- Needed: two a year, for the head of a small camera car. One post on each side of a turntable carries the camera cradle's tilt bearing; this is the far one. Datum: the middle of its foot; x points back, y outward, z up.
- Foot: two M3 screws from below at x ±4.
- Bearing: 4 × 13 × 5, axis at z 120. Its 6 mm trunnion comes from inside.
- Front brace: an M2 bolt along x at z 62.5, with its nut behind the front edge.
- Tilt stop: an M4 screw along y at x 21.5, z 113, with its head inside. The cradle strikes that head; a stalled motor presses it with about 500 N. In normal use the bearing takes less than 30 N.
- A 1.8 mm lead crosses from inside to outside at z 15.
- Room: the cradle's side passes at y −4, the camera's grip at y 7.

Between cradle and grip there are 11 mm. A flat plate 6 thick leaves 1 mm inside and 4 outside, so I mill the upright from 6061 plate.

It is 16 wide and 128 high, which leaves 1.5 mm of metal round the bearing. The seat is bored from outside, 5 deep, against a 1 mm lip with an 11 mm opening for the trunnion. Boring it in the set-up that mills the outline keeps it square and at the right height.

A slot 9.4 wide runs from z 11 to 107. It takes weight out, lets the lead through at z 15 and gives the brace bolt's nut a place behind the front leg.

The stop screw lies 13.5 behind the rear edge, so an ear 9 high reaches out to it, with 5.5 mm fillets at its root where the 500 N turn into the post. Stop and bearing are in one piece, so their distance can't shift. The foot's two threads are 8 deep.

The part in OpenSCAD (millimetres):

```openscad
// Far upright.

$fn = 96;

CAP_HEAD = 7;  // ISO 4762, M4
CLEAR = 2.4;  // M2
LEAD_IN = 0.3;
PRESS = 0.01;  // seats of ball bearings are N7: a tighter one would take up their play
GEAR_TOP = 80;
TILT_Z = 200;
FRAME_T = 6;
UPRIGHT_W = 16;
UPRIGHT_H = 128;
UPRIGHT_SLOT = [9.4, 11, 107];  // width, low end, high end
UPRIGHT_SCREW = 4;
TILT_BEARING = [4, 13, 5];  // 624
GUSSET_SCREW_Z = 62.5;
POSE = 3;
TILT_RANGE = [-5, 25];  // from the pose
OVERRUN = 1;  // a stop stands so far past each end
SIDE_HEAD = [5.3, 7.5];
SIDE_HEEL = [32.4, -93];
STRUT_ANGLE = atan2(SIDE_HEEL[0] - SIDE_HEAD[0], SIDE_HEAD[1] - SIDE_HEEL[1]);
STRUT_OFFSET = SIDE_HEAD[0] * cos(STRUT_ANGLE) + SIDE_HEAD[1] * sin(STRUT_ANGLE);

// nose down, the far strut meets the head of a screw in an ear of its upright
TILT_STOP_LEVER = 20;
TILT_STOP_EAR = 9;
stop_angle = STRUT_ANGLE + POSE + TILT_RANGE[1] + OVERRUN;
stop_offset = STRUT_OFFSET + CAP_HEAD / 2;
x = stop_offset * cos(stop_angle) + TILT_STOP_LEVER * sin(stop_angle);
z = TILT_Z - GEAR_TOP + stop_offset * sin(stop_angle) - TILT_STOP_LEVER * cos(stop_angle);

SIDES = [-1, 1];
pivot = TILT_Z - GEAR_TOP;
eps = 0.01;

// A hole up from the origin; mouth is the diameter of a 90 degree countersink.
module hole(d, depth, mouth = 0) {
    translate([0, 0, -eps])
        cylinder(d = d, h = depth + eps);
    if (mouth > d)
        translate([0, 0, -eps])
            cylinder(r1 = mouth / 2 + eps, r2 = d / 2, h = (mouth - d) / 2 + eps);
}

// A reamed or bored hole with a lead-in.
module seat(d, depth) {
    hole(d, depth, d + 2 * LEAD_IN);
}

// The ear on the rear edge, with its tip rounded.
module ear() {
    offset(r = 4) offset(delta = -4)
        translate([0, z - TILT_STOP_EAR / 2])
            square([x + TILT_STOP_EAR / 2, TILT_STOP_EAR]);
}

module slot() {
    width = UPRIGHT_SLOT[0];
    hull()
        for (v = [UPRIGHT_SLOT[1] + width / 2, UPRIGHT_SLOT[2] - width / 2])
            translate([0, v])
                circle(d = width);
}

module profile() {
    difference() {
        // fillets where the ear meets the upright
        offset(r = -5.5) offset(delta = 5.5)
            union() {
                translate([-UPRIGHT_W / 2, 0])
                    square([UPRIGHT_W, UPRIGHT_H]);
                ear();
            }
        slot();
    }
}

difference() {
    rotate([90, 0, 0])
        linear_extrude(height = FRAME_T, center = true)
            profile();

    // tilt bearing
    translate([0, FRAME_T / 2, pivot])
        rotate([90, 0, 0]) {
            hole(TILT_BEARING[1] - 2, FRAME_T + eps);
            seat(TILT_BEARING[1] - PRESS, TILT_BEARING[2]);
        }

    // screws in the foot
    for (a = SIDES)
        translate([a * UPRIGHT_SCREW, 0, 0])
            hole(3, 8);

    // gusset screw
    translate([-UPRIGHT_W / 2, 0, GUSSET_SCREW_Z])
        rotate([0, 90, 0])
            hole(CLEAR, UPRIGHT_W / 2);

    // stop screw in the ear
    translate([x, FRAME_T / 2, z])
        rotate([90, 0, 0])
            hole(4, FRAME_T + eps);
}
```
